A cleaning robot reverses against its charging dock and pushes on the upright back plate. Two of these braces tie that plate to the dock's floor plate. The datum is the corner where the back plate's front face meets the top of the floor plate.

- Floor plate: a 4.2 mm thread-forming screw, 105.5 mm ahead of the corner.
- Back plate: an M4 screw with a nut, 105.5 mm above the corner.
- Load: the robot pushes with up to 145 N, 517 mm above the floor plate, its drives held to rated torque. Taken by the braces alone, that is 145 × 517 / 105.5 / 2 = 355 N pulling the upper screw of each backward.
- Indoors, with splashes of water.
- 3,000 a year.

The push tips the back plate away from the brace, so the brace works in tension and a flat strip will do. It is 20 × 3 mm mild steel, laser-cut, bent twice and powder coated against splashes. At 3,000 a year two plain bends need no tool of their own.

Both screws are 105.5 mm from the corner, so the leg runs at 45 degrees and both ends are alike. The brace fits either way up.

The leg's pull of 355 × √2 = 502 N on 60 mm² is only 8 MPa. Bending decides the thickness. The upper screw sits 12 mm from the bend, which sees 355 × 12 / (20 × 3² / 6) = 142 MPa. The leg runs 8.5 mm beside the line through the two screws, so it bends just as hard along its whole length: 150 MPa with the pull, against a yield of 235. In 2 mm sheet the bending alone would be 320 MPa and the brace would stay bent. Each end has one 4.5 mm hole and runs 10 mm past it.

The part in build123d (millimetres):

```python
"""Dock strut. Braces the back against the robot's push.

The corner between back plate and floor plate lies at y = 165.5, z = 25.5; ahead is -y, up is +z, and x = 0 is the middle of the strip's width.
"""

import math
from build123d import *

PLATE = 3
SKIN = 1.5
CLEAR = {3: 3.4, 4: 4.5, 5: 5.5, 6: 6.6, 8: 8.5, 10: 10.5}  # clearance holes; M3 to M6 are ISO 273, medium
UP = (0, 0, 1)
DOWN = (0, 0, -1)
BACK = (0, 1, 0)
AHEAD = (0, -1, 0)
LEFT = (1, 0, 0)
TRAY_TOP = 24
TOWER_DEPTH = 167
STRUT_Y = 60
STRUT_Z = 131
ON_BASE = (Align.CENTER, Align.CENTER, Align.MIN)
CUT = Mode.SUBTRACT


def tan(degrees):
    return math.tan(math.radians(degrees))


def at(point, z=UP, x=None):
    """A place whose own z points that way."""
    return Plane(Vector(*point), x_dir=x or (BACK if abs(Vector(z).normalized().X) > 0.99 else Vector(LEFT) - Vector(z).normalized() * Vector(z).normalized().X), z_dir=z).location


def bosses(d, points, length, along=UP, taper=0, mode=Mode.ADD):
    """Round bosses that start at the points and narrow by their taper."""
    with Locations(*[at(p, along) for p in points]):
        if taper:
            return Cone(d / 2, d / 2 - length * tan(taper), length, align=ON_BASE, mode=mode)
        return Cylinder(d / 2, length, align=ON_BASE, mode=mode)


def holes(d, points, depth, along=DOWN, taper=0):
    return bosses(d, points, depth, along, taper, CUT)


def folded(plane, path, t, width, mode=Mode.ADD, inside=1):
    """Sheet of thickness t along a centre line in the plane, half the width to each side of it; the inside radius is so many thicknesses."""
    with BuildSketch(plane) as section:
        with BuildLine():
            FilletPolyline(*path, radius=(inside + 0.5) * t)
        trace(line_width=t)
    return extrude(section.sketch.clean(), width / 2, both=True, mode=mode)


BACK_Y = TOWER_DEPTH - SKIN

y, z = BACK_Y - PLATE / 2, TRAY_TOP + SKIN + PLATE / 2
with BuildPart() as strut:
    folded(Plane.YZ, [(STRUT_Y - 10, z), (STRUT_Y + 12, z), (y, STRUT_Z - 12), (y, STRUT_Z + 10)], PLATE, 20)
    holes(CLEAR[4], [(0, STRUT_Y, TRAY_TOP + SKIN)], PLATE, UP)
    holes(CLEAR[4], [(0, BACK_Y, STRUT_Z)], PLATE, AHEAD)

result = strut.part
```
